Above the door of an outdoor mesh panel, a level member closes the doorway and carries the lower edge of the fixed mesh. Requirements, with lengths from its left end:
- It fits between two uprights 542 mm apart and 20 mm deep, flush front and rear.
- At each end it slides over a 15 mm square plug, 30 mm long, on the upright. The plug has an M3 thread facing the rear, 15 mm from the end and 5 mm above centre. Its rear face lies 2 mm in from the upright's rear face.
- A mesh strip on its rear face takes 3.2 mm rivets 5 mm above centre, at 49.5, 163.5, 277.5, 372.5 and 486.5 mm.
- The door passes 4 mm below it, so its underside stays clear. That underside is 10 mm below the plugs' centre.
- Someone may lean on the mesh with 200 N, forward or back, all of it at mid length in the worst case.
- Yearly need: 500.

The plugs set the bore. A 16 mm bore gives them 1 mm of play, enough to slide on freely; with 20 mm outside, that makes a 2 mm wall. I use 6061-T6 tube, sawn to 542 mm, drilled in a jig and anodised.

Strength alone wouldn't ask for that wall. The lean gives 200 × 542 / 4 = 27 N m, about 39 MPa at the rivet hole near mid length, against a yield of 240 MPa. A 1.5 mm wall would carry it too, but would leave 2 mm of play on the plugs.

One 3.4 mm hole near each end takes an M3 screw, which pulls the rear wall against the plug and removes the play in depth. Five 3.3 mm holes take the strip's rivets. All seven are in the rear wall, so the front and the underside over the door stay plain.

The part in FreeCAD (millimetres):

```python
"""Header."""

import FreeCAD as App
import Part
from FreeCAD import Vector
from math import ceil

TUBE = 20  # stock square tube, and the depth of every member
EDGE_R = 0.5
STOUT_WALL = 2  # leaves the 15 mm plugs 1 mm of play
HALF = TUBE / 2
MULLION_X = 572  # the middle of the right upright, from the panel's left edge
PLUG_L = 30
LOCK_AT, LOCK_OFF, LOCK_CLEAR = PLUG_L / 2, -5, 3.4
PITCH = 19
MESH_X = [3 + PITCH * i for i in range(53)]
BAY_WIRE = 30  # the wire that edges the doorway on the right
STRIP_ROW = 5
RIVET_CELLS = 6
STRIP_WIRES, STRIP_CLEAR = MESH_X[1:BAY_WIRE], 2
MESH_RIVET_HOLE = 3.3
LENGTH = MULLION_X - HALF - TUBE


def strip_holes(wires, clear):
    """From the strip's middle: whole cells apart, spread as evenly as that allows."""
    cells = len(wires) - 2 - 2 * clear
    gaps = ceil(cells / RIVET_CELLS)
    return [(round(i * cells / gaps) - cells / 2) * PITCH for i in range(gaps + 1)]


middle = (STRIP_WIRES[0] + STRIP_WIRES[-1]) / 2 - TUBE  # from the header's left end
rivet_points = [(middle + x, HALF - STRIP_ROW) for x in strip_holes(STRIP_WIRES, STRIP_CLEAR)]
# In the square tubes the lock screw stands aside, clear of the mesh's edge wire.
lock_points = [(x, -LOCK_OFF) for x in (LOCK_AT, LENGTH - LOCK_AT)]

bore = TUBE - 2 * STOUT_WALL
tube = Part.makeBox(LENGTH, TUBE, TUBE, Vector(0, -HALF, -HALF))
tube = tube.makeFillet(EDGE_R, [e for e in tube.Edges if e.BoundBox.XLength > LENGTH / 2])
tube = tube.cut(Part.makeBox(LENGTH, bore, bore, Vector(0, -bore / 2, -bore / 2)))


# The holes go through the rear wall only.
def rear_holes(points, diameter):
    return [
        Part.makeCylinder(diameter / 2, STOUT_WALL, Vector(x, HALF, z), Vector(0, -1, 0))
        for x, z in points
    ]


rivet_holes = rear_holes(rivet_points, MESH_RIVET_HOLE)
lock_holes = rear_holes(lock_points, LOCK_CLEAR)

result = tube.cut(rivet_holes + lock_holes)
Part.show(result)
```
